- Closes the foot of a cabin's open mouth, to keep in goods and at least 1 litre of spilt drink.
- Datum: the front edge of the cabin floor; y runs out towards the guest, z up.
- It joins a flat ABS face, 327.4 mm wide, that reaches 8 mm below the floor. The joint must be watertight.
- The floor behind is 413 mm deep and 315 mm wide on average, with 20 mm corner radii.
- It is used at both cabins, one above the other. The lower cabin's door slides up and down in front of both. Its inner face is flat at y = 27 and slants back beyond x = ±137, at about 51 degrees from the y axis, with a 30 mm radius between. The upper cabin's own door runs outside it: its inner face is flat at y = 34 and curves back beyond x = ±125 with a 77 mm radius. Goods must not drop into the gap.
- The lower mouth, the smaller one, is 245 mm high; keep 225 clear.
- A 10 kg box may rest on its outer edge.
- 6,000 a year.

One litre over 413 × 315 mm stands 7.7 mm deep, and the rounded corners take some room, so the lip rises 10 mm. That holds about 1.2 litres and leaves 235 mm of mouth.

The section is constant, so it is an extruded ABS profile, sawn to length. ABS also lets solvent cement weld it to the face, over a foot 8 mm deep.

A ledge at the top runs out to 24 mm and leaves 3 mm to the lower door's flat face. The ends are mitred at 50 degrees to follow that door's slanted sides.

At the upper cabin the ledge alone would let small goods drop: it leaves 10 mm to that cabin's own door, and up to 19 mm at the mitred ends. A longer ledge would hit the lower door. So the upper threshold gets a brush strip, whose ABS bar is cemented under the ledge, 3 mm in from the tip and both ends. Its nylon bristles reach 9 mm past the tip and up to 18 mm past the ends, where they fan out. That leaves 1 mm to the upper door, open or shut. The lower threshold goes without the strip, as its own door leaves only 3 mm.

The lower door bends the bristles up as it opens, and they spring back when it shuts. They are 0.2 mm thick, five to a millimetre. Pushed 6 mm from its root, each resists with at most 0.83 × 3000 × 7.85e-5 / 6² = 0.0054 N, so all 1,600 take about 9 N before friction. With the door's own weight of about 10 N, that is half of the 40 N that its drive gives. In the middle of the gap, 8 mm from their roots, the bristles hold 1.5 g for each millimetre of a thing's length, so a phone 150 mm long may weigh 230 g. At the ends they fan out to about three to a millimetre, and hold 0.83 × 3000 × 7.85e-5 / 12.5² × 3 = 0.0038 N or 0.4 g, just enough for a coin 23 mm wide that weighs 7.5 g. Beside the mouth they thin out further and stop 4 mm short of the face, so a coin that strays there can still drop.

The wall is 2.5 mm. A 10 kg box with its 270 mm edge on the ledge's tip bends it with 98 × 21.5 / (270 × 2.5² / 6) = 7.5 MPa. The upper corners are rounded by 1 mm for hands and parcels.

The model, in OpenSCAD:

```openscad
// Threshold.

$fn = 96;

CABIN_W = 320;
LINER_WALL = 3.5;
THRESHOLD_H = 10;
THRESHOLD_T = 2.5;
THRESHOLD_FOOT = 8;
THRESHOLD_LEDGE = 24;
THRESHOLD_MITRE = 50;
FACE_HALF = CABIN_W / 2 + LINER_WALL + 0.2;
UPPER_DOOR = [34, 125, 77];  // inner face of the upper cabin's door: its y, the x where its corners begin, and their radius
BRUSH_INSET = 3;  // from the ledge's edges
BRUSH_BAR = 5;  // the bar's height and depth
BRUSH_START = THRESHOLD_T + 1.5;  // from the face
BRUSH_GAP = 1;  // to the upper door
BRISTLE_Z = 3.5;  // the row of bristles lies low enough to bend up clear of the ledge
BRISTLE_T = 1;
ROUNDING = 1;
eps = 0.01;

// A lip across a cabin's mouth, with a ledge that bridges the gap to the lower door's path.
// The origin is the floor's edge. The foot runs on below its end, to be cut square.
module threshold_section() {
    t = THRESHOLD_T;
    top = THRESHOLD_H;
    foot = THRESHOLD_FOOT + 2 * ROUNDING;
    offset(r = -ROUNDING) offset(delta = ROUNDING)
        offset(r = ROUNDING) offset(delta = -ROUNDING)
            polygon([[0, -foot], [t, -foot], [t, top - t], [THRESHOLD_LEDGE, top - t], [THRESHOLD_LEDGE, top], [0, top]]);
}

// The ledge in plan, drawn in by the inset at its tip and both ends.
module ledge_outline(inset) {
    tip = THRESHOLD_LEDGE - inset;
    half = FACE_HALF - inset / cos(THRESHOLD_MITRE);
    front = half - tip * tan(THRESHOLD_MITRE);
    polygon([[-half, 0], [half, 0], [front, tip], [-front, tip]]);
}

// Everything in plan that lies far enough from the face for the brush.
module brush_zone() {
    translate([-2 * FACE_HALF, BRUSH_START])
        square([4 * FACE_HALF, 2 * THRESHOLD_LEDGE]);
}

// The lip and its ledge, with mitred ends.
module lip() {
    reach = 2 * THRESHOLD_LEDGE;
    short = FACE_HALF - reach * tan(THRESHOLD_MITRE);
    long = FACE_HALF + reach * tan(THRESHOLD_MITRE);
    intersection() {
        rotate([90, 0, 90])
            linear_extrude(2 * long, center = true)
                threshold_section();
        translate([0, 0, -THRESHOLD_FOOT])
            linear_extrude(THRESHOLD_FOOT + 2 * THRESHOLD_H)
                polygon([[-long, -reach], [long, -reach], [short, reach], [-short, reach]]);
    }
}

// The brush strip, at the upper cabin only; the lower threshold is the same without it.
module brush() {
    // its bar, under the ledge
    translate([0, 0, THRESHOLD_H - THRESHOLD_T - BRUSH_BAR])
        linear_extrude(BRUSH_BAR + eps)
            intersection() {
                difference() {
                    ledge_outline(BRUSH_INSET);
                    ledge_outline(BRUSH_INSET + BRUSH_BAR);
                }
                brush_zone();
            }

    // its bristles, trimmed to follow the upper door
    door_y = UPPER_DOOR[0];
    corner_x = UPPER_DOOR[1];
    corner_r = UPPER_DOOR[2];
    translate([0, 0, BRISTLE_Z])
        linear_extrude(BRISTLE_T)
            intersection() {
                difference() {
                    hull()
                        for (x = [-corner_x, corner_x])
                            translate([x, door_y - corner_r])
                                circle(corner_r - BRUSH_GAP, $fn = 360);
                    ledge_outline(BRUSH_INSET + eps);  // rooted in the bar
                }
                brush_zone();
            }
}

union() {
    lip();
    brush();
}
```
